In a window cleaning robot a flat cover closes a rectangular suction duct. The joint between them must hold 3.8 kPa of vacuum. All sizes are from the duct's centre.

- Duct rim: opening 52 x 90 mm with 3 mm corners, outside 55.7 x 93.7 mm.
- Cover: flat, and 1.4 mm above the rim once it is screwed down.
- A tongue under the cover, 51.6 x 89.6 mm, reaches into the duct.
- Six screw posts, 5.7 mm across at this height, stand outside the duct at x = ±32.2 and y = −43, 0 and 43 mm.
- The cover may be opened for service.
- Air at 5 to 40 °C, damp at times.
- 50,000 pieces a year are needed.

The gap of 1.4 mm is fixed, and both faces are moulded, so the seal has to make up for some warp. A 2 mm sheet of closed-cell foam is squeezed by 30% there, and needs little force from the six screws.

The opening is 51.8 x 89.8 mm: it slips over the cover's tongue with 0.1 mm of play a side, which places the frame without glue. The frame is 3.2 mm wide. It covers the whole rim, 1.9 mm, and overhangs it outwards by about 1.2 mm. More width would meet the screw posts, which are only some 0.25 mm away.

As a flat frame of one thickness it is cut from sheet on a steel-rule die. The outer corners run parallel to the inner ones, so the width is the same all round.

The model, in CadQuery:

```python
"""Duct gasket."""

import cadquery as cq

DUCT = (28, 47)
DUCT_WALL = 2
GASKET_T = 2
GASKET_W = 3.2


def gasket_size(grow=0.0):
    """Width, length and corner radius of the gasket's opening, grown all round."""
    return 2 * (DUCT[0] - DUCT_WALL - 0.1 + grow), 2 * (DUCT[1] - DUCT_WALL - 0.1 + grow), 3 + grow


def gasket_block(grow=0.0):
    w, h, r = gasket_size(grow)
    return cq.Workplane("XY").rect(w, h).extrude(GASKET_T).edges("|Z").fillet(r)


gasket = gasket_block(GASKET_W).cut(gasket_block())

result = gasket
```
